Design the swinging jaw of a clamp that holds two pieces of steel flush for tack welding.

The datum is the middle of its root, y toward the tips and x toward the fixed jaw. A carrier plate holds it by welding. On the centre line the carrier is 3 mm thick; its floor is at y = 2, it backs the jaw at x = -2.5 up to y = 18.5, and it has a lip at x = 2.6 up to y = 7.

The fixed jaw has two tips, each 20 mm wide and 5 mm thick, on centres 44 mm apart. At zero gap they land squarely at x = 6.5, y = 64. As the work gets thicker this jaw tilts: 5° at 7 mm, 24° at 35 mm.

It carries 1,000 N, and one side may have to take it all. The work must not creep out along y. Leave the torch a strip 20 mm wide and 30 mm long; stay within 75 mm overall. 50,000 a year, in spatter and scale.

Because the torch needs the middle, the jaw is a U of 5 mm plate with 20 mm prongs, 24 mm apart. One blank keeps both pads level. The load twists the root beside its weld to 500 × 54 / (0.28 × 20 × 5²) ≈ 193 MPa of shear, or twice that with one prong loaded, so the fork is 16MnCr5, welded soft and then case-hardened.

The prongs step 4 mm toward the fixed jaw between y = 48 and 56. That puts the pad face at x = 6.5. It also keeps the prongs behind the pads off thin work: at 5° of tilt, 4 mm is used up only 46 mm further back.

Eight grooves, 0.45 mm deep at 1.5 mm pitch, run across each pad and resist creep along y. The blow that forms the step also coins them. The pads' backs carry a crossed pattern, and the inner edges are broached with 2 mm teeth and slit into rows.

A notch 3.2 mm wide and 2 mm deep fits over the carrier and centres the fork.

CAD program (FreeCAD, mm):

```python
"""Moving fork, from the middle of its root: x toward the tips (the brief's y), z toward the fixed jaw (the brief's x)."""

from math import cos, sqrt, tan

import FreeCAD as App
import Part
from FreeCAD import Vector

PLATE = 6  # the carrier's plate, before the bevels that thin it at the fork
FORK_W, PRONG_W, FORK_T, FORK_EDGE, TIP_EDGE = 64, 20, 5, 1.2, 0.7
FORK_R = FORK_W / 2
NOTCH, NOTCH_PLAY = 2, 0.2  # a notch in the fork's back centres it on the carrier
STEP, STEP_BEND, TIP = 4, 8, 70
MOVING_PATH = [(FORK_R, 0), (48, 0), (56, STEP), (TIP, STEP)]
TOOTH_PITCH, TOOTH_DEPTH, TEETH_FROM, TEETH_ALONG, TEETH_ACROSS = 1.5, 0.45, 58.5, 8, 11
EDGE_PITCH, EDGE_DEPTH, EDGE_FROM, EDGE_TEETH = 2, 0.8, 26, 22  # inner edges
INSIDE = FORK_R - PRONG_W
EDGE_X = [EDGE_FROM + k * EDGE_PITCH / 2 for k in range(2 * EDGE_TEETH - 1)]
EDGE_SIDE = [(x, sqrt(INSIDE**2 - max(FORK_R - x, 0) ** 2) + (EDGE_DEPTH if k % 2 else -0.3))
             for k, x in enumerate(EDGE_X)]
EDGE_OUTLINE = EDGE_SIDE + [(x, -y) for x, y in reversed(EDGE_SIDE)]
ROW_D, ROW_W, ROW_DEPTH, ROW_AT = 12, 0.5, 0.7, 0.8
ROWS = [(FORK_R, 47, 0), (57, TIP + 2, STEP)]  # from, to, level; the rows pause in the step
CARRIER_BEVEL = 1.5


def rounded_path(points, bend):
    """An open wire through the points, its corners rounded to the bend radius."""
    edges = []
    start = points[0]
    for before, corner, after in zip(points, points[1:], points[2:]):
        u = (corner - before).normalize()
        v = (after - corner).normalize()
        half = u.getAngle(v) / 2
        enter = corner - u * (bend * tan(half))
        leave = corner + v * (bend * tan(half))
        middle = corner + (v - u).normalize() * (bend / cos(half) - bend)
        edges.append(Part.LineSegment(start, enter).toShape())
        edges.append(Part.Arc(enter, middle, leave).toShape())
        start = leave
    edges.append(Part.LineSegment(start, points[-1]).toShape())
    return Part.Wire(edges)


def fork(path, bend, seat):
    """A U of plate whose prongs follow a path, notched for a seat of that thickness."""
    middle = FORK_R - PRONG_W / 2
    y, z = PRONG_W / 2 - FORK_EDGE, FORK_T / 2 - FORK_EDGE
    corners = [(-y, -z), (-y, z), (y, z), (y, -z), (-y, -z)]
    core = Part.Face(Part.makePolygon([Vector(FORK_R, middle + a, b) for a, b in corners]))
    section = core.makeOffset2D(FORK_EDGE)

    spine = rounded_path([Vector(x, middle, z) for x, z in path], bend)
    prong = spine.makePipeShell([section.Wires[0]], True, False)
    tip = max(prong.Faces, key=lambda f: f.CenterOfMass.x)
    prong = prong.makeFillet(TIP_EDGE, tip.Edges)

    root = section.revolve(Vector(FORK_R, 0, 0), Vector(0, 0, 1), 180)
    jaw = root.fuse([prong, prong.mirror(Vector(0, 0, 0), Vector(0, 1, 0))]).removeSplitter()

    width = seat + NOTCH_PLAY
    jaw = jaw.cut(Part.makeBox(2 * NOTCH, width, FORK_T + 1, Vector(-NOTCH, -width / 2, -(FORK_T + 1) / 2)))
    floor_edges = [
        e for e in jaw.Edges
        if all(abs(v.X - NOTCH) < 1e-5 for v in e.Vertexes) and e.BoundBox.ZLength < 1e-3
    ]
    return jaw.makeChamfer(0.5, floor_edges)


def groove(start, side, run):
    """A square bar standing on its corner, side from its axis to a corner, to cut a vee."""
    up = Vector(0, 0, side.Length)
    outline = Part.makePolygon([start + side, start + up, start - side, start - up, start + side])
    return Part.Face(outline).extrude(run)


def coined_fork():
    """The moving fork with the teeth on its pads."""
    vee = TOOTH_DEPTH + 0.2
    jaw = fork(MOVING_PATH, STEP_BEND, PLATE - 2 * CARRIER_BEVEL)
    level = FORK_T / 2 + 0.2
    across = [
        groove(Vector(TEETH_FROM + k * TOOTH_PITCH, -FORK_R, STEP + z), Vector(vee, 0, 0), Vector(0, FORK_W, 0))
        for k in range(TEETH_ALONG)
        for z in (-level, level)
    ]
    jaw = jaw.cut(across)
    for y in (-(FORK_W - PRONG_W) / 2, (FORK_W - PRONG_W) / 2):
        first = y - (TEETH_ACROSS - 1) * TOOTH_PITCH / 2
        along = [
            groove(Vector(TEETH_FROM, first + k * TOOTH_PITCH, STEP - level),
                   Vector(0, vee, 0), Vector(TIP - TEETH_FROM, 0, 0))
            for k in range(TEETH_ACROSS)
        ]
        jaw = jaw.cut(along)
    return jaw


outline = Part.makePolygon([Vector(x, y, -10) for x, y in EDGE_OUTLINE + EDGE_OUTLINE[:1]])
jaw = coined_fork().cut(Part.Face(outline).extrude(Vector(0, 0, 20)))
for start, end, level in ROWS:
    for z in (ROW_AT, -ROW_AT):
        row = Part.makeBox(
            end - start + ROW_D,
            2 * (INSIDE + ROW_DEPTH),
            ROW_W,
            Vector(start - ROW_D / 2, -(INSIDE + ROW_DEPTH), level + z - ROW_W / 2),
        )
        row = row.makeFillet(ROW_D / 2, [e for e in row.Edges if e.BoundBox.ZLength > ROW_W / 2])
        jaw = jaw.cut(row)

result = jaw
Part.show(result)
```
